A swivel eye bolt for a safety tether goes through two plates on the side of a crawler. Please design the nut that holds it from behind.

From outside to inside there is a 6 mm plate, an 8 mm gap with a spacer ring of 14.3 mm bore, and a second 6 mm plate with a 14.5 mm hole. The bolt is M10 with a 25 mm shank, measured from the outer plate's outside face. Its hole in the outer plate is 11 mm. Behind the inner plate a turning roller leaves only 7 mm.

The tether pulls with 2.3 kN in any direction. Pulled sideways, 25 mm outside the plate, it pries on the bolt's 22 mm hexagon and puts 2,300 × 25 / 11 = 5.2 kN in the shank. Rain, wash water and grit. 200 a year.

Only 7 mm is free behind the plate. A standard M10 nut is 8.4 mm high and would hit the roller, and a thin one has too little thread for a safety part. So I put the thread inside the plates, in a sleeve with a flat head.

The sleeve is 14 mm across and 13.5 mm long. It passes through the inner plate and the spacer and ends 0.5 mm short of the outer plate, so the head always clamps. The head is 24 mm across and 5 mm thick, which leaves 2 mm to the roller. With the thread running right through, the bolt engages about 18 mm and ends flush. The thread is set with medium thread lock, because the crawler shakes, and a nut that backed off by 2 mm would touch the roller.

The wall outside the thread is 2 mm: 5,200 / 75 = 69 MPa, well below yield for stainless 304, which also stands the wet. It is turned from bar, and two flats, 21 mm apart, are milled on the head for a spanner.

The part in FreeCAD (millimetres):

```python
"""Eye nut. z = 0 is the inner plate's inside face, on which the head bears; z points inward, to the roller."""

import FreeCAD as App
import Part
from FreeCAD import Vector

SIDES = (-1, 1)
CARRIER_T = 6
ANCHOR_GAP = 8
EYE_NUT_D = 14
EYE_NUT_HEAD = (24, 5)
EYE_NUT_FLATS = 21
EYE_NUT_L = CARRIER_T + ANCHOR_GAP - 0.5
EYE_NUT_BORE = 10
CHAMFER = 0.5


def section(points):
    """Half the section of a turned piece, from points (diameter, z), to be revolved about z."""
    corners = [Vector(0, d / 2, z) for d, z in points]
    return Part.Face(Part.makePolygon(corners + corners[:1]))


def spanner_flats(shape, across_flats, start, end):
    """Two flats along x."""
    for s in SIDES:
        corner = Vector(-across_flats, s * across_flats - across_flats / 2, start)
        shape = shape.cut(Part.makeBox(2 * across_flats, across_flats, end - start, corner))
    return shape


head_d, head_t = EYE_NUT_HEAD
profile = section([
    (EYE_NUT_BORE, -EYE_NUT_L),
    (EYE_NUT_D - 2 * CHAMFER, -EYE_NUT_L),
    (EYE_NUT_D, -EYE_NUT_L + CHAMFER),
    (EYE_NUT_D, 0),
    (head_d, 0),
    (head_d, head_t - CHAMFER),
    (head_d - 2 * CHAMFER, head_t),
    (EYE_NUT_BORE, head_t),
])
nut = profile.revolve(Vector(0, 0, 0), Vector(0, 0, 1), 360)
nut = spanner_flats(nut, EYE_NUT_FLATS, 0, head_t)

result = nut
Part.show(result)
```
